A low indoor robot base carries battery and load on two long side members; this is the right one. Measure inward from its outer face, up from its underside, and fore and aft from the wheel axis.

- Cross members join it, with outer faces 33 mm ahead and 339 mm behind. They stand 28 mm above the battery's ledge.
- The battery's pad lies 33.5 to 49.5 mm inward; its retaining fence reaches 50.75 mm.
- A controller hangs below on two M4 screws, 43.5 mm inward, 159 and 215 mm behind.
- A drive mounting is welded outside. Its 5 mm dowels enter 10 and 68 mm behind, 10 mm up. M6 and M5 taps run 2.5 mm in, 33 and 58 mm behind, 5 mm up.
- The payload rests on its top edge, clear of the cross members.
- Bending: 7 N m with shock.
- Hand-safe ends; the shop's tumbler takes 300 mm.
- Ten a year.

The rail needs a ledge, an upright face for the drive and an edge for the load, and stock angle gives all three. I use 6061-T6, which welds well, in the 50.8 × 38.1 × 3.2 mm section. The wide leg just holds the fence, which reaches 50.75 mm. The upright stands 34.9 mm above the ledge, so the payload clears the 28 mm cross members by 6.9 mm.

Strength does not set the section: 7,000 N mm over about 1,240 mm³ is 6 MPa.

It is sawn to 372 mm, too long for the tumbler, so the outer end edges get a 0.3 mm chamfer on the mill. The two inner edges at each end are filed to the same 0.3 mm before the rail is welded: the cross member covers only 28 mm of the upright's 34.9 mm, and would leave 6.9 mm of sharp sawn edge bare. Where it does cover them, the chamfer is only a shallow groove beside the joint. Two 4.5 mm holes take the controller's screws. The dowel holes, 4.98 mm for a press fit, and the run-outs of the M5 and M6 taps are made after welding, together with the drive mounting's own holes, so weld distortion cannot put them out of line.

The part in CadQuery (millimetres):

```python
"""Right rail."""

import cadquery as cq

FRAME_W, FRAME_L, FRAME_FRONT, FRAME_Z = 237, 372, 33, 82
RAIL_W, RAIL_H, RAIL_T = 50.8, 38.1, 3.2  # angle 2 x 1.5 x 1/8 inch
RIVETS_FROM_EDGE, RIVETS_Y, RIVET_PITCH = 13.5, -157, 8  # two blind rivets in the left rail
WHEEL_D = 100
AXLE_Z = WHEEL_D / 2
PLATE_REAR_SCREW, PLATE_BUTTON_SCREW = (-58, 37), (-33, 37)
MOUNT_TAPS = [(PLATE_REAR_SCREW, 5), (PLATE_BUTTON_SCREW, 6)]  # tapped after welding, in the jig of the dowel holes
TAP_RUN_OUT, DRILL_RUN_OUT = 2.5, 5  # so far tap and drill pass the mount plate, into the rail
DOWELS = [(-10, 42), (-68, 42)]
DOWEL_D = 5
DOWEL_FIT = 0.02
EDGE_BREAK = 0.3
POP_HOLE_D = 3.3
BOX_Y = -187
HANGER_X = 75
HANGER_Y = 28
CLEAR = {4: 4.5}
PITCH = {3: 0.5, 4: 0.7, 5: 0.8, 6: 1}


def rail_holes(side):
    """(x, y, diameter) from the rail's heel: the controller's screws, and the left rail's rivets."""
    holes = [(side * (HANGER_X - FRAME_W / 2), BOX_Y + y, CLEAR[4]) for y in (-HANGER_Y, HANGER_Y)]
    return holes + [(RIVETS_FROM_EDGE + s * RIVET_PITCH / 2, RIVETS_Y, POP_HOLE_D) for s in (-1, 1) if side < 0]


side = 1

rail = (
    cq.Workplane("XZ", origin=(0, FRAME_FRONT, 0))
    .polyline([(0, 0), (0, RAIL_H), (-RAIL_T, RAIL_H), (-RAIL_T, RAIL_T), (-RAIL_W, RAIL_T), (-RAIL_W, 0)])
    .close()
    .extrude(FRAME_L)
    .faces("|Y")
    .edges()  # all six at each end: the cross member leaves the upright's top 6.9 mm bare
    .chamfer(EDGE_BREAK)
)
if side < 0:
    rail = rail.mirror("YZ")
for x, y, d in rail_holes(side):
    rail = rail.cut(cq.Workplane("XY").center(x, y).circle(d / 2).extrude(RAIL_T))
rail = rail.cut(
    cq.Workplane("YZ", origin=(0, 0, AXLE_Z - FRAME_Z))
    .pushPoints(DOWELS)
    .circle((DOWEL_D - DOWEL_FIT) / 2)
    .extrude(RAIL_T, both=True)
)
for (y, z), size in MOUNT_TAPS:
    mount = cq.Workplane("YZ", origin=(0, y, z + AXLE_Z - FRAME_Z))
    rail = rail.cut(mount.circle(size / 2).extrude(-side * TAP_RUN_OUT))
    rail = rail.cut(
        cq.Workplane("YZ", origin=(0, y, z + AXLE_Z - FRAME_Z))
        .circle((size - PITCH[size]) / 2)
        .extrude(-side * DRILL_RUN_OUT)
    )

result = rail
```
